A model rocket's motor, a casing 18 mm in diameter and 70 mm long, slides from behind into a paper tube of 19.3 mm outside and 18.2 mm bore. This part must stop it in front and keep it from being blown out behind, yet let a fingernail free it with less than 5 N. The datum is the tube's rear end. A slot in the tube, 4.5 mm wide and 1.5 mm long, has its front edge at 65 mm, backed by a glued thrust ring. From 25.4 mm forward, rings hold the part down on the tube; their notches are 3 mm wide and 0.6 mm high. The ejection charge kicks the casing back with 25 N. A recovery cord, looped through the slot, pulls forward with 20 N. The casing may stand out behind. 2,000 a year.

One spring strip can be stop, latch and cord anchor. It is C45 steel, 2.5 x 0.46 mm, bent while soft and then hardened to spring temper.

Two tabs point inwards, 70.5 mm apart, which gives the casing 0.5 mm of play. The front one sits in the slot against the thrust ring. The rear one stands 6 mm behind the tube, so the casing stands out far enough to grip. The tabs are 3.2 mm deep and cover about 2.5 mm of the casing's end.

Behind the rings 31.4 mm of strip are free. Lifting the tab 3 mm takes 1.2 N and stresses the strip to about 430 MPa, well within hardened steel. The kick acts about 0.9 mm inside the strip's centre: 25 x 0.9 / 0.088 = 255 MPa in bending. Unopposed, this bending would lift the tab about 2.7 mm, enough to free the casing, so the hold relies on friction at the casing's end and must be tested.

The inside bend radius is only 0.7 mm, so the casing meets a flat face and not a ramp. The tabs' corners are rounded to 1 mm for the finger.

The model, in FreeCAD:

```python
"""Motor hook. Lies on y = 0, with the rear tab's inner face at x = 0."""

import FreeCAD as App
import Part
from FreeCAD import Vector

HOOK_W = 2.5
HOOK_T = 0.46
HOOK_GAP, HOOK_TAB = 70.5, 3.2  # between the tabs, for the 70 mm casing; their depth
HOOK_BEND, HOOK_CORNER = 0.7, 1  # a tight bend gives the casing no ramp; round corners spare the finger

casing = Part.makeBox(HOOK_GAP, HOOK_TAB, HOOK_W, Vector(0, -HOOK_TAB, -HOOK_W / 2))
bends = [e for e in casing.Edges if e.BoundBox.ZLength > 0.1 and e.BoundBox.YMin > -0.01]
casing = casing.makeFillet(HOOK_BEND, bends)

hook = Part.makeBox(
    HOOK_GAP + 2 * HOOK_T, HOOK_TAB + HOOK_T, HOOK_W, Vector(-HOOK_T, -HOOK_TAB, -HOOK_W / 2)
)
bends = [e for e in hook.Edges if e.BoundBox.ZLength > 0.1 and e.BoundBox.YMin > HOOK_T - 0.01]
hook = hook.makeFillet(HOOK_BEND + HOOK_T, bends).cut(casing)

corners = [e for e in hook.Edges if e.BoundBox.XLength > 0.1 and e.BoundBox.YMax < -HOOK_TAB + 0.01]
result = hook.makeFillet(HOOK_CORNER, corners)
Part.show(result)
```
